- Closes one leakage port of a new hydraulic pump between our test bench and the customer's machine.
- The port points straight up. It has a G3/4 thread, 19 mm deep, in a machined seat 43 mm across, sunk about 2.6 mm into the casting.
- It keeps dirt and splashes out, and holds back the film of test oil inside. There is no pressure.
- The fitter takes it out by hand and throws it away. He must not overlook it, because the pump needs its leakage line connected there before it runs.
- Storage and transport, with mineral oil on the inner side.
- One per pump, 2,000 a year.

A throwaway cap that sees no pressure should be cheap and soft, so that it cannot hurt the iron thread or the machined seat. I mould it in LDPE, and in red, so that nobody pipes up the pump and forgets it.

It screws 13 mm into the 19 mm port, so it never touches the bottom. A 33 mm flange, 2.4 mm thick, then lies on the seat. It covers the thread's mouth with about 3 mm all round and stays well inside the 43 mm.

The cap is a cup, open at the top, since a solid plug of 26 mm would cool slowly and sink. The floor is 1.9 mm thick. The wall measures 2.4 mm at the top and 3.7 mm at the foot, over the thread's crests.

Inside, the cup narrows downward in steps of 0.5 mm, each with about 1.5° of draft, so the core pulls straight out.

Flange and cup alone would give the fitter nothing to turn the cap by: they are round and smooth, and the flange lies level with the casting, with only 5 mm of room beside it. So a web runs across the cup, from the floor to 12 mm above the flange, to take between thumb and finger. It is 24 mm wide and 2 mm thick at its top, and has 1° of draft a side, so that it slips out of the core. At its foot it is 2.9 mm thick, and may leave a slight sink mark under the floor, which touches nothing.

CAD program (CadQuery, mm):

```python
"""Drain cap."""

import cadquery as cq

G34 = 26.44
CAP_FLANGE_D, CAP_DEPTH, CAP_WALL, CAP_RIB, CAP_RIB_PITCH = 33, 13, 1.2, 0.6, 3.7
CAP_WEB_L, CAP_WEB_T, CAP_WEB_H, CAP_WEB_DRAFT = 25, 2.9, 12, 1  # grip: length and thickness at its foot, height above the flange

CAP_OUTSIDE = [(G34 / 2, -CAP_DEPTH), (G34 / 2, 0), (CAP_FLANGE_D / 2, 0), (CAP_FLANGE_D / 2, 2 * CAP_WALL)]
CAP_INSIDE = [*[(G34 / 2 - 2 * CAP_WALL - k * CAP_RIB - 0.1 * low, -(k + low) * CAP_RIB_PITCH) for k in (2, 1, 0) for low in (1, 0)], (G34 / 2 - CAP_WALL, 2 * CAP_WALL)]

result = (
    cq.Workplane("XZ")
    .polyline([(0, -CAP_DEPTH), *CAP_OUTSIDE, *reversed(CAP_INSIDE), (0, CAP_INSIDE[0][1])])
    .close()
    .revolve(360, (0, 0, 0), (0, 1, 0))
    .union(  # the web's ends run into the wall and the flange
        cq.Workplane("XY", origin=(0, 0, CAP_INSIDE[0][1]))
        .rect(CAP_WEB_L, CAP_WEB_T)
        .extrude(2 * CAP_WALL + CAP_WEB_H - CAP_INSIDE[0][1], taper=CAP_WEB_DRAFT)
    )
)
```
